- Six of these stand round the edge of a hand-held remote and hold its layers apart and together: 300,000 a year.
- Datum: x outward from the plates' edge, y up from the table the remote lies on.
- Rear plate: 2 mm thick, underside at y = 2. Circuit board: 1.6 mm, underside at 13.4, its edge 3 mm further in; it is missing at two of the six places. Face plate: 2 mm, underside at 25.
- All have a slot that ends at x = -4.5. In the plates and the board alike it is 2.25 mm wide.
- The rear plate also has an eye, 3 mm wide, from x = -17.5 to -18.9.
- Laminate thickness may run a tenth over.
- The buyer pushes the key in by hand; it must stay in when the remote is dropped or squeezed. Nothing may reach below y = 0.

The slots accept a 2 mm sheet on edge, so the key is routed from the same glass-epoxy board as plates of that kind.

It reaches 8.5 mm in from the edge, with three slots 4 mm deep that meet the layers' own slots at x = -4.5. Each is an eighth wider than its layer, so thick laminate still slides. At the two places without a board, the middle slot stays empty.

Sliding joints need a catch. The jaw under the rear plate runs on as a finger 13 mm long and 1.2 mm thick, whose 0.5 mm barb springs up into the eye. On a plate a tenth over size it bends by the barb's 0.5 mm and the plate's extra 0.2 mm. About 9 mm of it is free to bend: 1.5 × 1.2 × 0.7 / 9² = 1.6% strain, only just below the roughly 1.7% at which the laminate breaks. The sum takes the jaw as rigid; in truth it gives too, which lowers the strain. The finger stays within the 2 mm under the plate.

Outside, the key bulges 2.3 mm and is rounded for the hand. It stands 2 mm over the face plate, which gives the upper jaw its depth.

CAD program (build123d, mm):

```python
"""Spacer key."""

import math
from build123d import *

ROUTER_R = 0.5
LAP_PLAY = 1 / 8  # of a plate's thickness, as laminate comes up to a tenth over size
LAP_FLARE, LAP_FLARE_ANGLE = 0.6, 30  # lead-in at a slot's mouth
FINGER_L = 13
FINGER_T = 1.2
BARB = 0.5
CATCH_PLAY = 0.05  # behind a hook or barb
PLATE = 2
BACK_Z, RADIO_Z, FACE_Z = 2, 13.4, 25  # undersides of rear plate, circuit board and face plate
RADIO_T = 1.6
FACE_TOP = FACE_Z + PLATE
SPACER_IN, SPACER_LAP, SPACER_BULGE, SPACER_OVER = 8.5, 4.5, 2.3, 2  # from the plates' edge, and over their faces


def polar(radius, angle, centre=(0, 0)):
    return (centre[0] + radius * math.cos(math.radians(angle)), centre[1] + radius * math.sin(math.radians(angle)))


RELIEF = polar(ROUTER_R - 0.02, 20)  # from a square inside corner to the centre of the cut that clears it


def slot_width(sheet):
    return sheet * (1 + LAP_PLAY)


def lap_slot(sheet, depth):
    """Half of a cross-lap joint: a flat stop at the origin, its corners cleared, and a flared mouth at x = depth."""
    half = slot_width(sheet) / 2
    flank = [(0, half), (depth - LAP_FLARE, half), polar(3 * LAP_FLARE, LAP_FLARE_ANGLE, (depth - LAP_FLARE, half))]
    with BuildSketch() as slot:
        Polygon(*[(x, -y) for x, y in flank], *reversed(flank), align=None)
        with Locations(*[(RELIEF[0], side * (half - RELIEF[1])) for side in (-1, 1)]):
            Circle(ROUTER_R)
    return slot.sketch


def lap_finger(sheet, jaw, under):
    """A lower jaw, jaw long and under deep, drawn out along -x as a spring. The origin is the slot's stop, on the plate's underside."""
    play, back = sheet * LAP_PLAY, -FINGER_L - CATCH_PLAY
    tip = polar(-1.4, 30, (back - 0.25, BARB))
    with BuildSketch() as finger:
        Polygon((-1, -under), (-1, -play), (back, 0), (back, BARB), (back - 0.25, BARB), tip, (tip[0], -FINGER_T), (-jaw - 4, -FINGER_T - play), (-jaw, -under), align=None)
        with Locations((back + RELIEF[0], RELIEF[1])):
            Circle(ROUTER_R, mode=Mode.SUBTRACT)
    return finger.sketch


def under_top(stop, top, sheet):
    """The place of a slot that opens towards -x, and whose upper jaw lies on a plate's top."""
    return Location((stop, top - slot_width(sheet) / 2), 180)


top = FACE_TOP + SPACER_OVER
bulge = SPACER_BULGE
plates = [(BACK_Z, PLATE), (RADIO_Z, RADIO_T), (FACE_Z, PLATE)]

with BuildPart() as key:
    with BuildSketch() as side:
        with BuildLine():
            back = Polyline((0, 0), (-SPACER_IN, 0), (-SPACER_IN, top), (0, top))
            ThreePointArc(back @ 1, (bulge, top / 2), back @ 0)
        make_face()
        fillet(side.vertices().group_by(Axis.X)[-1], 2)
        fillet(side.vertices().group_by(Axis.X)[0], 0.5)
        for z, thickness in plates:
            with Locations(under_top(-SPACER_LAP, z + thickness, thickness)):
                add(lap_slot(thickness, SPACER_IN - SPACER_LAP), mode=Mode.SUBTRACT)
        with Locations((-SPACER_LAP, BACK_Z)):
            add(lap_finger(PLATE, SPACER_IN - SPACER_LAP, BACK_Z))
    extrude(amount=PLATE)

result = key.part
```
